In a robot's wrist, a bevel gear with its own shaft passes the tool's rotation round a right angle. Distances in mm from the point where the two axes meet, along this gear's axis.

- Mate: straight bevel gear, 48 teeth, module 2, face width 9. Ratio 44:48. Backlash of the pair 0.06.
- Two tapered roller bearings, bore 30 and 12 wide, fill 55.5 to 81.5 together with a 2 mm spacer between their inner rings, which takes the pull along the shaft; with a 0.5 shim ring at each end.
- A driving ring gear, bore 24 with an 8 mm keyway, sits from 82 to 101. It has a recess of 30.4, 1 deep, facing the bearings, and must be drawn on firmly.
- Room round the teeth: 94 diameter from 43 to 58, and 86 from 38.5 to 43.
- Torque: 115 N m peak, 39 rated; slow, in oil.
- Teeth must run true to the shaft.
- 3,000 a year.

I make gear and shaft one piece, since a joint would cost accuracy. A forging gives the wide head and slim stem; the material is tempered 42CrMo4.

Peak tooth force is 115 / 0.041 = 2.8 kN, about 400 MPa at the root, and a third of that at rated torque. The flanks need hardness, but hardening the whole piece would warp it. So the teeth are milled and only they are induction-hardened. Held by them, the journal, tail and back face are then ground, which makes the shaft true to the teeth.

The head is 90.5 across and fits the 94 bore. Its back at 55 bears on the shim ring that sets the mesh. The journal is 30.01, a light grip for the bearings. It ends at 82.5, within the ring gear's recess. Where it meets the back, a grinding wheel can't leave a sharp corner, and the radius left there would hold the shim ring off the back. So that corner has an undercut of 0.4 radius, 0.2 deep in the journal and 0.1 in the back. It is turned before the grinding, and takes only 0.15 from the length of the bearing's seat.

The tail is 24.03 for a press fit, with a key behind it. It stops at 100.5, short of the ring gear's face, so an M10 screw in its end pulls the stack tight.

The model, in build123d:

```python
"""J5 bevel gear."""

import math
from collections import namedtuple
from build123d import *

PITCH = {3: 0.5, 4: 0.7, 5: 0.8, 6: 1, 8: 1.25, 10: 1.5, 12: 1.75}
GRIP, LIGHT_GRIP = 0.02, 0.01  # interference of a pressed pin or bearing ring; of a small ring, whose play more would close
SHIM_RING = 0.5
ADD = Mode.ADD
CUT = Mode.SUBTRACT
CENTRE = [(0, 0)]
Holes = namedtuple("Holes", "kind face spots d depth lead cored", defaults=(0, False))


def facing_x(x, way=1, y=0, z=0):
    """A face across x; its own x and y run along y and z (y turned round if it looks back)."""
    return Plane((x, y, z), x_dir=(0, way, 0), z_dir=(way, 0, 0))


def facing_z(z, way=1, x=0, y=0):
    """A level face; its own x and y run along x and y (y turned round if it looks down)."""
    return Plane((x, y, z), x_dir=(1, 0, 0), z_dir=(0, 0, way))


def polar(r, angle):
    return r * math.cos(math.radians(angle)), r * math.sin(math.radians(angle))


def oblong(x0, x1, y0, y1):
    return [(x0, y0), (x1, y0), (x1, y1), (x0, y1)]


def anticlockwise(points):
    area = sum(a[0] * b[1] - b[0] * a[1] for a, b in zip(points, [*points[1:], points[0]]))
    return list(points) if area > 0 else list(points)[::-1]


def outline(face, points, radius=0):
    with BuildSketch(face) as sketch:
        Polygon(*anticlockwise(points), align=None)
        if radius:
            fillet(sketch.vertices(), radius)
    return sketch.sketch


def prism(face, points, height, radius=0, taper=0, mode=ADD):
    extrude(outline(face, points, radius), height, taper=taper, mode=mode)


def rods(face, spots, d, z0, z1, mode=ADD):
    with Locations(face.offset((z0 + z1) / 2)), Locations(*spots):
        Cylinder(d / 2, abs(z1 - z0), mode=mode)


def lead_ins(profile, size):
    """The profile with a chamfer on each square outside corner that has room for one."""
    points, out = [Vector(p) for p in anticlockwise(profile)], []
    for before, corner, after in zip([points[-1], *points], points, [*points[1:], points[0]]):
        come, go = corner - before, after - corner
        square = come.normalized().cross(go.normalized()).Z > 0.9999
        if size and square and corner.X > 3 and min(come.length, go.length) > 2.5 * size:
            out += [corner - come.normalized() * size, corner + go.normalized() * size]
        else:
            out.append(corner)
    return [(p.X, p.Y) for p in out]


def spun(profile, face=Plane.XY, spots=CENTRE, lead=0, blend=0, mode=ADD):
    """Revolves a profile of (diameter, height) about the face's normal at each spot."""
    with BuildPart() as solid:
        with BuildSketch(Plane.XZ) as half:
            Polygon(*lead_ins([(d / 2, z) for d, z in profile], lead), align=None)
            if blend:
                fillet([v for v in half.vertices() if v.X > 0], blend)
        revolve(axis=Axis.Z)
    with Locations(face), Locations(*spots):
        add(solid.part, mode=mode)


def tapped(face, spots, d, depth):
    return Holes("tap", face, spots, d, depth)


def machine(holes, stock=0):
    """Cuts the holes. A raw casting (with stock) gets only its cored seats, smaller by the stock."""
    for h in holes:
        if stock:
            if h.cored:
                rods(h.face, h.spots, h.d - 2 * stock, stock + 3, stock - h.depth, CUT)
            continue
        mouth = [(0, 0), (h.d + 2 * h.lead, 0), (h.d, -h.lead)] if h.lead else [(0, 0), (h.d, 0)]
        floor = [(h.d, -h.depth), (0, -h.depth)]
        if h.kind == "tap":
            core, end = h.d - PITCH[h.d], -h.depth - 2 * PITCH[h.d]
            floor = [(h.d, -h.depth), (core, -h.depth), (core, end), (0, end)]
        spun(mouth + floor, h.face, h.spots, mode=CUT)


Taper = namedtuple("Taper", "bore outside width cone cup")  # tapered roller bearings, ISO 355
Key = namedtuple("Key", "shaft width height length sunk start round_ends")
BEVEL_BEARING = Taper(30, 47, 12, 12, 9)  # two, back to back
BEVEL_BACK, BEVEL_SPAN = 55, 26
BEVEL_TOP = -BEVEL_BACK - SHIM_RING
BEVEL_BOTTOM = BEVEL_TOP - BEVEL_SPAN
BEVEL_MODULE, BEVEL_FACE, J5_BEVEL, J6_BEVEL = 2, 9, 44, 48
BEVEL_CONE = BEVEL_MODULE * math.hypot(J5_BEVEL, J6_BEVEL) / 2
BEVEL_TIP, BEVEL_ROOT = 1.7, -2.1
BEVEL_BACKLASH = 0.06  # of the pair: 4 minutes of arc at the flange, and room for 0.08 of run-out
BEVEL_TOE = 1 - BEVEL_FACE / BEVEL_CONE


def on_cone(count, height, part=1):
    """Diameter and height of a point so far above the pitch cone, at that part of the cone's length."""
    sine = BEVEL_MODULE * count / 2 / BEVEL_CONE
    cosine = math.sqrt(1 - sine ** 2)
    return 2 * part * (BEVEL_CONE * sine + height * cosine), part * (BEVEL_CONE * cosine - height * sine)


def bevel_rim(count):
    d, z = on_cone(count, BEVEL_TIP, BEVEL_TOE)
    return [(d - 7, z + 3.5), (d, z), on_cone(count, BEVEL_TIP), on_cone(count, -3)]


def bevel_flank(count, steps=5):
    """Points on one flank of a gap at the heel, from the root up: the 20 degree involute of the back cone."""
    pitch_r, pressure = BEVEL_CONE * count / (J5_BEVEL + J6_BEVEL - count), math.radians(20)
    points = []
    for k in range(steps + 1):
        height = BEVEL_ROOT + (BEVEL_TIP + 0.3 - BEVEL_ROOT) * k / steps
        roll = math.acos(pitch_r * math.cos(pressure) / (pitch_r + height))
        half = (math.pi * BEVEL_MODULE + BEVEL_BACKLASH) / 4 / pitch_r + math.tan(roll) - roll - math.tan(pressure) + pressure
        d, z = on_cone(count, height)
        points.append(Vector(*polar(d / 2, math.degrees(half * (pitch_r + height) / (d / 2))), z))
    return points


def bevel_gap(count, part):
    """The gap's section square to the pitch cone, at that part of its length."""
    d, z = on_cone(count, 0)
    near = [point * (part * BEVEL_CONE ** 2 / point.dot(Vector(d / 2, 0, z))) for point in bevel_flank(count)]
    far = [Vector(p.X, -p.Y, p.Z) for p in near[::-1]]
    return Wire([Edge.make_spline(near), Edge.make_line(near[-1], far[0]), Edge.make_spline(far), Edge.make_line(far[-1], near[0])])


def bevel_teeth(count):
    with BuildPart() as gap:
        loft([Face(bevel_gap(count, part)) for part in (BEVEL_TOE - 0.01, 1.01)], ruled=True)
    with PolarLocations(0, count):
        add(gap.part, mode=CUT)


J5_RIM = bevel_rim(J5_BEVEL)
J6_HUB_END = 101
BEVEL_KEY = Key(24, 8, 7, 16, 4, 83.5, True)  # the ring gear's press fit carries 200 N m; the key backs it
BEVEL_JOURNAL, BEVEL_TAIL, BEVEL_STEP, BEVEL_END = BEVEL_BEARING.bore + LIGHT_GRIP, BEVEL_KEY.shaft + 0.03, 1 - BEVEL_BOTTOM, J6_HUB_END - 0.5
J5_BEVEL_BLANK = [(0, J5_RIM[0][1]), *J5_RIM, (64, BEVEL_BACK), (BEVEL_JOURNAL, BEVEL_BACK), (BEVEL_JOURNAL, BEVEL_STEP), (BEVEL_TAIL, BEVEL_STEP), (BEVEL_TAIL, BEVEL_END), (0, BEVEL_END)]
J5_BEVEL_HOLES = [tapped(facing_z(BEVEL_END), CENTRE, 10, 18)]
UNDERCUT_R, UNDERCUT_IN, UNDERCUT_BACK = 0.4, 0.2, 0.1  # its radius, and its depth in the journal and in the back: room for the grinding wheel's edge


def make_key(key, narrower=0):
    """As it lies in its shaft, on +x."""
    half = (key.width - narrower) / 2
    with BuildPart() as piece:
        prism(facing_x(key.shaft / 2 - key.sunk, 1, 0, key.start), oblong(-half, half, 0, key.length), key.height, (half - 0.1) * key.round_ends)
    return piece.part


with BuildPart() as gear:
    spun(J5_BEVEL_BLANK, lead=0.3)
    with Locations((0, 0, BEVEL_BACK + UNDERCUT_R - UNDERCUT_BACK)):
        Torus(BEVEL_JOURNAL / 2 + UNDERCUT_R - UNDERCUT_IN, UNDERCUT_R, mode=CUT)
    bevel_teeth(J5_BEVEL)
    add(make_key(BEVEL_KEY, GRIP), mode=CUT)
    machine(J5_BEVEL_HOLES)

result = gear.part
```
